- This piece tilts on an arm's ear and grips a round cup carrier, square to the tilt axis.
- Datum: the tilt axis, where it meets the ear's flat face. That face lies in the plane of the arm's axis. The ear is 14 mm wide, 7 mm thick and rounded about the datum; on the other side of the face a ledge lies 7.5 mm below it.
- An M5 screw comes through the ear and reaches 8.4 mm past the face, pulling 3.5 kN.
- The carrier is a tube of 13.96 mm diameter with a 1.28 mm wall. Its axis must lie in the arm's plane. Hexagons 13.7 mm over corners follow it, and must clear the 14 mm arm when the two are parallel.
- Carrier load: 14 N along its axis, 8.2 N across. It must slide and turn when loosened.
- Oily indoor air, 1,500 a year.

Clearing the arm sets the offset: 7 mm for the arm plus 6.85 mm for the hexagon's corner. I put the 14 H8 bore 17 mm from the tilt axis, which leaves 3 mm.

The body is 41 × 18 × 14 mm. One end is cut back to a 9 mm lug that lies on the ear and is tapped right through, so the screw has its full 8.4 mm. The lug's 7 mm radius clears the ledge by 0.5 mm.

A 1.2 mm slit runs from the bore to the other end. An M5 screw passes the near jaw and is tapped into the far one. At 0.9 N m it pulls about 900 N; friction of 0.15 on two sides gives some 270 N against 14 N, less what bends the jaws. More torque would only squeeze the carrier's thin wall.

Milled from 6061-T6, slit last, then anodised.

CAD program (build123d, mm):

```python
"""Elbow clamp."""

from build123d import *

M5 = 5
M5_CLEAR = 5.5
BORE = 14  # H8, for the 14 mm shanks and bodies of end-of-arm tooling
SLIT = 1.2
EDGE = 0.3
FINE_EDGE = 0.2
CLAMP_W, CLAMP_H, CLAMP_CHAMFER = 18, 14, 0.6
LAP_X, STEM_X, PINCH_X, NOSE_X = 7.5, 17, 28.5, 27


def rims(part, d):
    """The round edges of that diameter."""
    return part.edges().filter_by(GeomType.CIRCLE).filter_by(lambda edge: abs(2 * edge.radius - d) < 0.001)


with BuildPart() as clamp:
    with BuildSketch(Plane.XZ):
        with Locations((NOSE_X / 2, 0)):
            SlotCenterToCenter(NOSE_X, CLAMP_H)
    extrude(amount=CLAMP_W / 2, both=True)
    chamfer(clamp.faces().sort_by(Axis.Y)[0].edges(), CLAMP_CHAMFER)
    chamfer(clamp.faces().sort_by(Axis.Y)[-1].edges(), EDGE)
    # Half lap: the lug stays
    with Locations((LAP_X, 0, 0)):
        Box(2 * CLAMP_H, CLAMP_W, 2 * CLAMP_H, align=(Align.MAX, Align.MAX, Align.CENTER), mode=Mode.SUBTRACT)
    with Locations((STEM_X, 0, 0)):
        Hole(BORE / 2)
    chamfer(rims(clamp, BORE).sort_by_distance((STEM_X, 0, CLAMP_H))[0], EDGE)
    # The lug and the far jaw are tapped through
    with Locations(Plane.XZ):
        CounterSinkHole(M5 / 2, M5 / 2 + FINE_EDGE, counter_sink_angle=90)
    with Locations(Plane.XZ.offset(CLAMP_W / 2)):
        with Locations((PINCH_X, 0)):
            CounterSinkHole(M5_CLEAR / 2, M5_CLEAR / 2 + FINE_EDGE, CLAMP_W / 2, 90)
            Hole(M5 / 2)
    with Locations((STEM_X, 0, 0)):
        Box(2 * CLAMP_H, SLIT, 2 * CLAMP_H, align=(Align.MIN, Align.CENTER, Align.CENTER), mode=Mode.SUBTRACT)

result = clamp.part
```
